Cables and oil tubes leave a moving carriage through the side of its sheet cover. The cover must lift off without unplugging them, so its side has an open slot. Something that stays on the carriage must hold the bundle and close that slot.

Datum: the carriage's top face and its inner edge, where the cover's sheet stands.

- Slot: 82 mm wide, open at the bottom, with a round end centred 160 mm up.
- The bundle passes through a rubber grommet for a 70 mm hole, on that centre.
- A gear case stands on the carriage behind it, 28 mm from the edge at its nearest setting and up to 78 mm high with its screws.
- Pull from the bundle: up to 50 N.
- Spray outside, dry inside.
- 200 a year.

An angle of 3 mm sheet, with one bend, is enough. Its upright lies against the inside of the cover. At 100 mm wide and 210 mm high it overlaps the slot by 9 mm at both sides and at the top, which keeps spray out while the cover still slides up past it.

The 70 mm hole sits 160 mm up, so the bundle passes well above the gear case. A 50 N pull there bends the sheet at its foot by 50 x 160 / (100 x 3²/6) = 53 MPa, fine for DC01.

The foot is 26 mm deep, 2 mm short of the gear case at its nearest. Two 5.5 mm holes, 60 mm apart and 17 mm from the edge, hold it to the carriage. Laser cutting makes the outline and holes in one go, and powder coating matches the cover.

The part in build123d (millimetres):

```python
"""Gland plate. Stays on the left carriage with the cables and closes the cover's slot; origin at the carriage's inner edge."""

from build123d import *

UP = (0, 0, 1)
LEFT = (-1, 0, 0)
CLEAR = {4: 4.5, 5: 5.5, 6: 6.6, 8: 9, 10: 11, 12: 13.5}
LEG_H = 280
WALL_TUBE = 100
WINDOW_H = 205
WALL_H = 2 * WALL_TUBE + WINDOW_H
WALL_TOP = LEG_H + WALL_H
BRACKET_T = 3
HG30 = dict(w=28, h=26, pitch=80, screw=8, seat=(14, 12), block=60, length=97, top=45, floor=6, square=40)
Y_SEAT = (36, 15)
Y_RAIL_Z = WALL_TOP + Y_SEAT[1]
CARRIAGE_T, CARRIAGE_Z = 20, Y_RAIL_Z + HG30["top"]
CARRIAGE_TOP = CARRIAGE_Z + CARRIAGE_T
CABLE_HOLE_D = 70
INNER_HOLE = (1470, 925)
GLAND_PLATE = (100, 26)
GLAND_SCREWS = [(17, y) for y in (-30, 30)]


def at(point, way):
    return Plane(origin=point, z_dir=way).location


def rods(points, way, d, length, mode=Mode.ADD):
    with Locations(*[at(p, way) for p in points]):
        Cylinder(d / 2, length, align=(Align.CENTER, Align.CENTER, Align.MIN), mode=mode)


def holes(points, way, d, depth):
    rods(points, way, d, depth, Mode.SUBTRACT)


def outline(plane, points, radii=0):
    """A face through corner points, each rounded to its radius."""
    radii = [radii] * len(points) if isinstance(radii, (int, float)) else radii
    face = Face(Wire.make_polygon(points))
    for r in set(radii) - {0}:
        corners = [Vector(p) for p, own in zip(points, radii) if own == r]
        face = face.fillet_2d(r, [v for v in face.vertices() if any((Vector(v) - c).length < 1e-6 for c in corners)])
    return plane * face


def prism(plane, points, length, radii=0, mode=Mode.ADD):
    extrude(outline(plane, points, radii), amount=length, dir=plane.z_dir, mode=mode)


def fold(plane, path, t, length):
    """Sheet of thickness t to the left of the path, bent at each corner to an inside radius of t."""
    path = [Vector(p) for p in path]
    ways = [(b - a).normalized() for a, b in zip(path, path[1:])]
    lefts = [Vector(-w.Y, w.X) for w in ways]
    mitres = [lefts[0], *[(a + b) / (1 + a.dot(b)) for a, b in zip(lefts, lefts[1:])], lefts[-1]]
    radii = [0, *[2 * t if a.cross(b).Z > 0 else t for a, b in zip(ways, ways[1:])], 0]
    far = [p + m * t for p, m in zip(path, mitres)]
    prism(plane, path + far[::-1], length, radii + [3 * t - r if r else 0 for r in radii[::-1]])


def along_y(y):
    """Sketch in x and z, extrude toward -y."""
    return Plane.XZ.offset(-y)


(w, foot), z, t = GLAND_PLATE, INNER_HOLE[1] - CARRIAGE_TOP, BRACKET_T
with BuildPart() as plate:
    fold(along_y(w / 2), [(-foot, 0), (0, 0), (0, z + w / 2)], t, w)
    holes([(0, 0, z)], LEFT, CABLE_HOLE_D, t)
    holes([(-x, y, 0) for x, y in GLAND_SCREWS], UP, CLEAR[5], t)

result = plate.part
```
